Turning this horizontal shaft raises the cup that picks weights off a hardness tester's load shaft: each 15° must lift a vertical rack by 2.09, against 15 N at most. Along the axis from the rack's middle, the rack is 6 wide, of module 0.5, with its pitch line 8 from the axis; an aluminium bracket has two walls with 6 bores, at 16 to 22 and 40 to 48; the driving gear's hub, of 6 bore, sits at 48.1 to 59.6, with an M3 set screw at 56.1 whose tip reaches to 2.5 from the axis. It is turned by hand, a few steps per test, and 120 shafts are made a year.

A lift of 2.09 for 15° means 50.3 a turn, and 50.3 / (π x 0.5) gives 32 teeth.

The teeth are cut on the shaft itself, so no joint can slip between them and the shaft. Their root is 14.75 across and the collar beside them 9, which lets the hob run out freely. They are 7 wide and cover the 6 rack even when the shaft shifts within its end play.

The collar reaches to 15.9 and stops 0.1 short of the bracket. The gear's hub does the same on the far side, so the two hold the shaft endways. Through the bracket it is 5.95 across, with 0.05 of play.

The rack pulls 16 outside the first wall: 15 N x 16 = 240 N mm, or 12 MPa in the 5.95 section. Free-cutting steel, turned, hobbed and blackened, is ample for that. A flat 2.5 from the axis, 7 long, takes the set screw.

CAD program (CadQuery, mm):

```python
"""Rack shaft."""

from math import acos, cos, pi, radians, sin, tan
import cadquery as cq

PLAY = 0.05  # running fits, taken off the shaft


def gear(module, teeth, z=0, backlash=0.06, turned=0):
    """The outline of 20 degree involute teeth, one tooth at the angle turned."""
    pitch, pressure = module * teeth / 2, radians(20)
    base, root, tip = pitch * cos(pressure), pitch - 1.25 * module, pitch + module
    start = max(base, root)
    middle = start + (tip - start) * 0.4

    def point(r, k, side):
        roll = acos(min(base / r, 1))
        half = (pi * module / 2 - backlash) / (2 * pitch) + tan(pressure) - pressure - tan(roll) + roll
        angle = radians(turned) + 2 * pi * k / teeth + side * half
        return r * cos(angle), r * sin(angle)

    profile = cq.Workplane("XY", origin=(0, 0, z)).moveTo(*point(root, 0, -1))
    for k in range(teeth):
        if root < base:
            profile = profile.lineTo(*point(base, k, -1))
        profile = (
            profile.threePointArc(point(middle, k, -1), point(tip, k, -1))
            .threePointArc(point(tip, k, 0), point(tip, k, 1))
            .threePointArc(point(middle, k, 1), point(start, k, 1))
        )
        if root < base:
            profile = profile.lineTo(*point(root, k, 1))
        profile = profile.threePointArc(point(root, k + 0.5, 0), point(root, k + 1, -1))
    return profile.close()


FINE_MODULE = 0.5
FINE_BACKLASH = 0.04
RACK_TEETH = 32
SPINDLE_D = 6
BRACKET_X = 16
BRACKET_W = 32
END_PLAY = 0.1
SPINDLE_FLAT = 2.5


def flat(z0, z1):
    """A set screw's flat on a 6 mm spindle."""
    return cq.Workplane("XY", origin=(SPINDLE_FLAT, -SPINDLE_D, z0)).box(
        SPINDLE_D - SPINDLE_FLAT, 2 * SPINDLE_D, z1 - z0, centered=False
    )


end = BRACKET_X + BRACKET_W + 12
shoulder = BRACKET_X - END_PLAY
shaft = (
    gear(FINE_MODULE, RACK_TEETH, -3.5, FINE_BACKLASH, 180)
    .extrude(7)
    .faces(">Z")
    .workplane(origin=(0, 0, 0))
    .circle(9 / 2)
    .extrude(shoulder - 3.5)
    .faces(">Z")
    .workplane(origin=(0, 0, 0))
    .circle((SPINDLE_D - PLAY) / 2)
    .extrude(end - shoulder)
    .cut(flat(end - 7, end))
)

result = shaft
```
